- Front cover of the breaker column in an outdoor cabinet; comes off for wiring. 2,000 a year.
- Datum: x from the left wall, heights from the lower edge, depth behind the cover's face.
- The frame's front is at depth 1.5. The left wall steps in to x 4.5 down to depth 26; the right frame wall is at x 194, with a rain gutter beside it to x 202.5, 24 deep.
- A roof skirt hangs to height 2,003.
- M5 threads: x 14 at 100, 423, 906, 1,389, 1,917; x 184.5 at the middle three.
- Breaker collars, 30 x 52, end at depth 2: x 127.5, heights 548, 1,031, 1,514.
- Round each, a lid frame on 4 mm rivets, 26 either side, 35 above and 44 below; a hasp riveted on the centre line 44 below, its 20 x 3 blade passing 56 below.
- Two 4 mm studs on the right frame wall, heights 300 and 540, depth 14, can carry the cover.

A single cover two metres tall has no cross seams for rain to enter, so I make it one sheet of galvanised steel, 1.5 mm thick, 195 mm wide and 2,011 mm high. It is laser cut, folded along both long edges and powder coated.

The flanges are 23 mm deep. The left one lies in the wall's step, 1 mm inside the cabinet's side. The right one hangs in the gutter, so water on the edge drips where it can drain.

At about 5.5 kg the cover is awkward to hold while eight screws go in. Two notches in the right flange drop over the studs and carry it meanwhile. The screw holes are 7 mm, to take up the welded frame's tolerance.

Each breaker gets a window of 34 x 56 mm, 2 mm larger all round than the collar just behind it. The hasp's slot is 21 x 7 mm, higher than the blade is thick, which leaves room for the bend behind it. Rivet holes are 4.2 mm, to allow for paint.

CAD program (FreeCAD, mm):

```python
"""Breaker cover, lying on its back: X from the left wall, Y up from the lower edge, Z = 0 on the outer face; depths behind it are negative."""

import FreeCAD as App
import Part
from FreeCAD import Vector

T = 1.5  # sheet
PITCH = 483
SOCKETS = [734 + k * PITCH for k in range(3)]
COVER_FLANGE = 23
COVER_R = 3
COVER_TOP = 2011
BREAKER_COVER_X = (1, 196)
SCREW_INSET = 14
SEAM_SCREW_X, END_SCREW_Z, COVER_SCREW_DZ = 184.5, (100, 1917), -311
BREAKER_COVER_SCREWS = [(SCREW_INSET, z) for z in END_SCREW_Z] + [(x, s + COVER_SCREW_DZ) for s in SOCKETS for x in (SCREW_INSET, SEAM_SCREW_X)]
HOOK_SLOT = 4.6
HOOK_Z = -14
COVER_STUDS, COVER_NOTCH = (300, 540), 8  # they carry the breaker cover while its screws are out
COVER_HOLE = 7
PAINTED_RIVET_HOLE = 4.2
BREAKER_X, BREAKER_DZ = 127.5, -186
HINGE_DZ = -138
WINDOW = (34, 56)
HASP_Y = -104
HASP_W = 20
HASP_T = 3
FRAME_RIVETS = [(x, y) for x in (-26, 26) for y in (-13, -92)]
HASP_RIVET = (0, -92)


def upright(x0, x1, top, r):
    """Block from the flange edges up to top, with its two upper long edges rounded."""
    block = Part.makeBox(x1 - x0, COVER_TOP, top + COVER_FLANGE, Vector(x0, 0, -COVER_FLANGE))
    edges = [e for e in block.Edges if abs(e.Length - COVER_TOP) < 1e-6 and abs(e.CenterOfMass.z - top) < 1e-6]
    return block.makeFillet(r, edges)


def holes(d, places):
    return [Part.makeCylinder(d / 2, T, Vector(x, y, -T)) for x, y in places]


def window(size, centre, r=2):
    """Block as thick as the sheet, with the edges through the sheet rounded."""
    block = Part.makeBox(*size, centre - Vector(*size) * 0.5)
    return block.makeFillet(r, [e for e in block.Edges if abs(e.Length - T) < 1e-6])


x0, x1 = BREAKER_COVER_X
cover = upright(x0, x1, 0, COVER_R + T).cut(upright(x0 + T, x1 - T, -T, COVER_R))

cuts = holes(COVER_HOLE, BREAKER_COVER_SCREWS)
cuts += [window((*WINDOW, T), Vector(BREAKER_X, s + BREAKER_DZ, -T / 2)) for s in SOCKETS]
cuts += [window((HASP_W + 1, 2 * HASP_T + 1, T), Vector(BREAKER_X, s + HINGE_DZ + HASP_Y + HASP_T / 2, -T / 2), r=0.5) for s in SOCKETS]
cuts += holes(PAINTED_RIVET_HOLE, [(BREAKER_X + x, s + HINGE_DZ + y) for s in SOCKETS for x, y in FRAME_RIVETS + [HASP_RIVET]])
# The upper edges of two notches in the right flange rest on studs
notch = (T, COVER_NOTCH, 2 * (COVER_FLANGE + HOOK_Z) + COVER_NOTCH)
cuts += [window(notch, Vector(x1 - T / 2, z + (HOOK_SLOT - COVER_NOTCH) / 2, -COVER_FLANGE)) for z in COVER_STUDS]

result = cover.cut(cuts)
Part.show(result)
```
